The cast plastic lid of a scanner can't take hinge forces itself; this hidden part links it to hinges and gas springs. Datum: pivot axis and lid's middle, lid shut, mm.
- Four hinges at x ±40 and ±120. Their leaves, 50 wide, press up against it 6.5 above the axis; M5 screws 15 ahead of the axis, ±15 from each hinge.
- Gas springs, 120 N each: eyes at x ±130, 115 ahead, 13.5 below. Each turns on a shoulder screw, 6 across, 10 long, with an M5 thread.
- The lid hangs on M4 screws at x 0 and ±100, 63 and 126 ahead, into inserts 8 long. The lid's top is 18 above the axis.
- The screws at x ±100 also clamp two aluminium channels under it, 25 wide, 20 high and 3 thick, from 54 to 484 ahead. They carry the hinges' torque to the lid's front.
- It ends the opening at 60° on blocks whose tops are 10.6 below the axis, 6.5 to 16.5 behind it.
- A hand pushes with 30 N, 545 ahead.
- Room: x ±152, from 138 ahead to 17 behind.
- 250 a year.

Hinge torque has to spread into a soft casting, so stiffness matters more than weight. I use 5 mm mild steel, laser-cut, bent and zinc-plated. The hand's 30 N makes about 16 N m at the hinges, or some 15 MPa in the 290 mm wide plate at its row of threads.

The plate lies on the hinge leaves, then steps down 10 mm ahead of them. Without the step its top would be 11.5 mm above the axis, leaving 6.5 mm to the lid's top, too little for 8 mm inserts. Six 4.8 mm holes in the low part take the lid's screws.

Two ears, 24 mm wide, bend down beside the springs. Their inner faces are at ±135, which centres a 10 mm shoulder on the eyes, and each has an M5 thread. Its edge lies only 2.5 mm from the bend, which would pull a laser-cut hole oval, so it is drilled and tapped after bending. Ahead of the joggle the plate narrows to 260 mm to free the ears for bending.

The tail runs 16 mm behind the axis and lands on the blocks at 60°.

The part in build123d (millimetres):

```python
"""Lid stiffener, drawn where it stands in the scanner with the lid shut: the brief's datum lies at x 131, y 533, z 420, and ahead is -y."""

from dataclasses import dataclass
from math import radians, tan
from build123d import *

UP = (0, 0, 1)
DOWN = (0, 0, -1)
LEFT = (-1, 0, 0)
RIGHT = (1, 0, 0)
BELOW = (Align.CENTER, Align.CENTER, Align.MAX)
CUT = Mode.SUBTRACT
PITCH = {2: 0.4, 3: 0.5, 4: 0.7, 5: 0.8, 8: 1.25, 12: 1}  # metric coarse threads, and the fine M12 x 1
JOGGLE_RUN = 1 / tan(radians(30))  # run over rise of a step in sheet


def grid(xs, ys, z=0):
    return [(x, y, z) for x in xs for y in ys]


def about(middle, half):
    return middle - half, middle + half


def row(middle, pitch, count):
    return [middle + pitch * (k - (count - 1) / 2) for k in range(count)]


def level(points, z):
    return [(p[0], p[1], z) for p in points]


def facing(points, way=UP, lift=0):
    return [Plane(p, z_dir=way).offset(lift).location for p in points]


def slab(xs, ys, zs, mode=Mode.ADD):
    """A box between the given faces."""
    with Locations((min(xs), min(ys), min(zs))):
        Box(*[max(span) - min(span) for span in (xs, ys, zs)], align=Align.MIN, mode=mode)


@dataclass
class Holes:
    """Like holes: their mouths, diameter and depth, and the way that their face looks."""

    mouths: list
    d: float
    depth: float
    up: tuple = UP
    kind: str = "drill"  # drill, ream, tap, blind ream or blind tap
    sink: float = 0  # countersink's diameter
    bore: tuple = ()  # counterbore's diameter and depth

    def places(self, lift=0):
        """Where screws seat, over a piece of the given thickness."""
        return facing(self.mouths, self.up, lift - (self.bore[1] if self.bore else 0))

    def backs(self):
        """Where screws seat that come from the far side."""
        return facing(self.mouths, -Vector(self.up), self.depth)

    def cut(self):
        with Locations(*facing(self.mouths, self.up)):
            Cylinder(self.d / 2, self.depth, align=BELOW, mode=CUT)
            if self.kind == "blind tap":
                Cylinder((self.d - PITCH[self.d]) / 2, self.depth + 2 * PITCH[self.d], align=BELOW, mode=CUT)
            if self.sink:
                Cone(self.d / 2, self.sink / 2, (self.sink - self.d) / 2, align=BELOW, mode=CUT)
            if self.bore:
                Cylinder(self.bore[0] / 2, self.bore[1], align=BELOW, mode=CUT)


HALF = 375
TOP = 438
HOOD_X = -115
LID_X = (HOOD_X + 2, HALF)
LID_MID = sum(LID_X) / 2
PIVOT_Y, PIVOT_Z = 533, 420
HINGES = row(LID_MID, 80, 4)
HINGE_L = 50
KNUCKLE = 6.5
HINGE_HOLE = 15
HINGE_X = HINGES[-1] - LID_MID
STIFF_T, STIFF_FRONT, STIFF_WAIST, STIFF_TAIL, JOGGLE_Y, JOGGLE = 5, 395, 470, 16, 499, 10
STIFF_Z = PIVOT_Z + KNUCKLE - JOGGLE  # underside of the stiffener's low part
STIFF_ROWS = (407, 470)
SPARS = about(LID_MID, 100)
SPAR = (25, 20, 3)
STIFF_SCREWS = grid((LID_MID,), STIFF_ROWS, STIFF_Z)
SPAR_ROOTS = grid(SPARS, STIFF_ROWS, STIFF_Z - SPAR[2])
LUG_W = 10
STRUT_HEAD = (418, 406.5)
STRUT_PIN = (6, 10)
EAR_W = 24
EAR_X = HINGE_X + LUG_W / 2 + STRUT_PIN[1]
STIFFENER_HOLES = dict(
    leaves=Holes([(x, PIVOT_Y - HINGE_HOLE, PIVOT_Z + KNUCKLE) for hinge in HINGES for x in about(hinge, HINGE_HOLE)], 5, STIFF_T, DOWN, "tap"),
    left=Holes([(LID_MID - EAR_X, *STRUT_HEAD)], 5, STIFF_T, RIGHT, "tap"),
    right=Holes([(LID_MID + EAR_X, *STRUT_HEAD)], 5, STIFF_T, LEFT, "tap"),
    shell=Holes(level(STIFF_SCREWS + SPAR_ROOTS, STIFF_Z), 4.8, STIFF_T, DOWN),
)


def bent(plane, thickness, *points):
    """A sheet's section along its middle line."""
    with BuildSketch(plane) as section:
        with BuildLine():
            FilletPolyline(*points, radius=1.5 * thickness)
        trace(line_width=thickness)
    return section.sketch


low, half, waist = STIFF_Z + STIFF_T / 2, HINGE_X + HINGE_L / 2, EAR_X - STIFF_T
path = (STIFF_FRONT, low), (JOGGLE_Y - JOGGLE * JOGGLE_RUN, low), (JOGGLE_Y, low + JOGGLE), (PIVOT_Y + STIFF_TAIL, low + JOGGLE)
with BuildPart() as plate:
    extrude(bent(Plane.YZ.offset(LID_MID), STIFF_T, *path), half, both=True)
    for side in (-1, 1):
        slab((LID_MID + side * waist, LID_MID + side * half), (STIFF_FRONT, STIFF_WAIST), (STIFF_Z, TOP), CUT)
        ear = LID_MID + side * (EAR_X + STIFF_T / 2)
        extrude(bent(Plane.XZ.offset(-STRUT_HEAD[0]), STIFF_T, (LID_MID + side * HINGE_X, low), (ear, low), (ear, STRUT_HEAD[1] - STRUT_PIN[1])), EAR_W / 2, both=True)
    for holes in STIFFENER_HOLES.values():
        holes.cut()

result = plate.part
```
